A closed 1.1 kW motor needs a fan on its tail to blow air along the outside of the frame. The motor runs at 1,740 rpm and may be wired to turn either way, so cooling must be the same in both directions.

The fan goes on a knurled shaft end, 18.1 mm in diameter and 22 mm long, against a 22.2 mm shoulder. From that shoulder, the motor's end shield is 6 mm behind and the fan cover's inside 32 mm ahead. Four posts that carry the cover leave a clear circle of 125 mm. Air enters through slots in the cover's end, on a 90 mm circle, and leaves between the cover's rim and the frame.

Expect warm, dusty workshop air. We make 2,000 motors a year with one fan each.

Eight straight radial blades on a flat disc move the same air either way round. The disc is on the motor's side, so the blades face the incoming air and throw it outwards to the cover's wall.

The fan is 120 mm across, which leaves 2.5 mm to the posts, and 22 mm long, the length of the shaft seat. That keeps it 10 mm from the cover.

It is injection moulded in PA6. The disc is 2.5 mm thick and the blades 2.25 mm, so they cool evenly. Blades and hub have 1° draft and pull straight off the disc, with no undercuts; small fillets join them.

The hub is 24.8 mm across at its root. Its cored bore is reamed parallel to 17.8 mm, because a drafted bore would grip the shaft at one end only. The press on the knurl holds the fan without a screw or clip. An 18 mm bore, with 0.1 mm of press, would come loose: PA6 grows by about 0.7% as it takes up moisture from the air, which opens the bore by 0.13 mm, and running 60 °C warmer opens it by another 0.07 mm against the steel. At 17.8 mm the press is 0.3 mm, which leaves the knurl about 0.1 mm of bite.

The model, in FreeCAD:

```python
"""Fan. Straight blades on a disc cool either way round."""

import math

import FreeCAD as App
import Part
from FreeCAD import Vector

FAN_D = 120
FAN_L = 22
FAN_BORE = 17.8  # 0.3 mm press on the knurl; moisture and warmth take 0.2 mm of it
FAN_BLADES = 8
SKIN = 2.5
DRAFT = 1  # degrees; hub and blades lean for the mould

lean = FAN_L * math.tan(math.radians(DRAFT))

hub_r = FAN_BORE / 2 + 1.4 * SKIN
hub = Part.makeCone(hub_r, hub_r - lean, FAN_L)

blade_in = (FAN_BORE + SKIN) / 2
blade_out = (FAN_D - SKIN) / 2
blade_y = 0.9 * SKIN / 2
# a wedge narrows along y, so it is stood up
blade = Part.makeWedge(
    blade_in, 0, -blade_y, -blade_y + lean, blade_in + lean,
    blade_out, FAN_L, blade_y, blade_y - lean, blade_out - lean,
).rotated(Vector(0, 0, 0), Vector(1, 0, 0), 90)
blades = [
    blade.rotated(Vector(0, 0, 0), Vector(0, 0, 1), i * 360 / FAN_BLADES)
    for i in range(FAN_BLADES)
]
disc = Part.makeCylinder(FAN_D / 2, SKIN)

# the roots of hub and blades on the disc, without the disc's rim
roots = App.BoundBox(
    -FAN_D / 2 + 0.5, -FAN_D / 2 + 0.5, SKIN - 0.1,
    FAN_D / 2 - 0.5, FAN_D / 2 - 0.5, SKIN + 0.1,
)

fan = hub.multiFuse(blades + [disc]).removeSplitter()
fan = fan.makeFillet(SKIN / 4, [e for e in fan.Edges if roots.isInside(e.BoundBox)])
fan = fan.cut(Part.makeCylinder(FAN_BORE / 2, FAN_L))

result = fan
Part.show(result)
```
